In a sliding block puzzle, one block leaves the tray through a gate and then through the front wall of the box around it. This part is the upper portion of that wall. Heights are from the top of the strip it stands on, widths from the centre line.

- The strip below is 116 mm long and 6.5 mm thick. Side walls close both ends, at 58 mm each way.
- The rim must be at 15.5 mm, level with the side walls.
- The tray's gate reaches 26.5 mm each way and from 1 to 9.5 mm up. The tray can shift 0.7 mm sideways.
- The block is 50 mm wide and slides out flat, between 1 and 8 mm up. The wall must never narrow the gate.
- The tray's front rail, above the gate, needs something to lean on when a block is pushed against it.
- A thumb presses down on the middle of the rim with 100 N.
- Dry indoor use; 10,000 pieces a year.

The opening must clear the gate wherever the tray sits. Half the gate plus the shift is 27.2 mm, so I make the slot 54.5 mm wide, or 27.25 mm each way. That is enough at nominal sizes, with only 0.05 mm to spare. It is 10 mm high, 0.5 mm above the gate's top and 2 mm above the block.

Cutting the wall open to the rim would be simpler, but the tray's rail needs a backing. So the notch starts at the lower edge and leaves a bridge of 5.5 mm. With the thumb on it, taken as simply supported, the stress is 100 x 54.5 / 4 over 32.8 mm³, or 42 MPa. Acacia with its grain along the wall takes about 65 MPa.

The strip below closes the notch into a slot. The router therefore runs straight across an open edge, and the corners come out square. Two feet of about 31 mm are left for gluing.

The wall is crosscut to 116 mm from a planed strip. The outer edge of the rim is rounded to 1 mm before the notch is cut.

The part in CadQuery (millimetres):

```python
"""Cover exit wall. Glued on the sill, its notch becomes a slot with square corners."""

import cadquery as cq

CELL = 25
COLUMNS = 4
PLAY = 1.6  # each way; four blocks side by side swell by 1 across the grain
FIELD_W = COLUMNS * CELL + PLAY
WALL = 6.5
HEIGHT = 32.5
FLOOR_Z = 18  # the playing surface
TRAY_W = FIELD_W + 2 * WALL
NEST_GAP = 0.7
INNER_W = TRAY_W + 2 * NEST_GAP
EDGE_R = 1
SLOT_W, SLOT_H = 54.5, 10
SILL_Z = FLOOR_Z - 1  # a step down on the way out
EXIT_H = HEIGHT - SILL_Z
ON_BASE = (True, True, False)


def end_wall(height):
    return (
        cq.Workplane("XY")
        .box(INNER_W, WALL, height, centered=ON_BASE)
        .faces(">Z")
        .edges("<Y")
        .fillet(EDGE_R)
    )


slot = cq.Workplane("XY").box(SLOT_W, WALL, SLOT_H, centered=ON_BASE)

result = end_wall(EXIT_H).cut(slot)
```
